Some oil vapour drifts out of a diffusion pump with the pumped gas. Three identical plates in the vertical foreline tube should catch it and let it drip back, while leaving the gas a way through. Design that plate; at three per pump we need 900 a year.

The tube has a 39 mm bore. The plates are fixed square on a central rod, 4 mm in diameter, 30 mm apart, and each is turned by 180° from the one below. The set is lifted out upward for cleaning with solvent. Above the top plate sits a retaining ring of 2 mm wire, 36 mm inside, which must catch that plate's edge.

No vapour going straight up the tube should find an open path, apart from the running gap at the wall. The plates see vacuum, silicone oil and cooled walls, and carry almost no load.

The plate has to block more than half the tube, so that two of them turned opposite ways overlap. It is a 38 mm disc with one side cut off straight, 6 mm from the centre. Neighbouring plates then overlap by 12 mm across the middle, and vapour rising straight up strikes one of them.

The cut leaves a segment of about 367 mm² open for gas, 31% of the 1,195 mm² bore.

At 38 mm the disc slides in the tube with 0.5 mm a side, and its edge reaches 1 mm under the retaining ring. The centre hole is 4.2 mm, which fits the rod closely enough to hold the plate central while it is welded.

Flat 304 sheet, 1 mm thick, is ample for a part that carries little besides its own 6 grams. It is laser cut and then tumbled to take off the burr. Bare stainless steel withstands the oil and the solvent.

The part in CadQuery (millimetres):

```python
"""Baffle plate."""

import cadquery as cq

FIT = 0.4  # the hole is half of this wider than the rod, 0.2 across
BAFFLE_D = 38
BAFFLE_FLAT = 6
ROD_D = 4
JET_T = 1


def ring(d, bore, length):
    return cq.Workplane("XY").circle(d / 2).circle(bore / 2).extrude(length)


beyond_flat = (
    cq.Workplane("XY")
    .box(BAFFLE_D, BAFFLE_D, JET_T, centered=(False, True, False))
    .translate((BAFFLE_FLAT, 0, 0))
)

result = ring(BAFFLE_D, ROD_D + FIT / 2, JET_T).cut(beyond_flat)
```
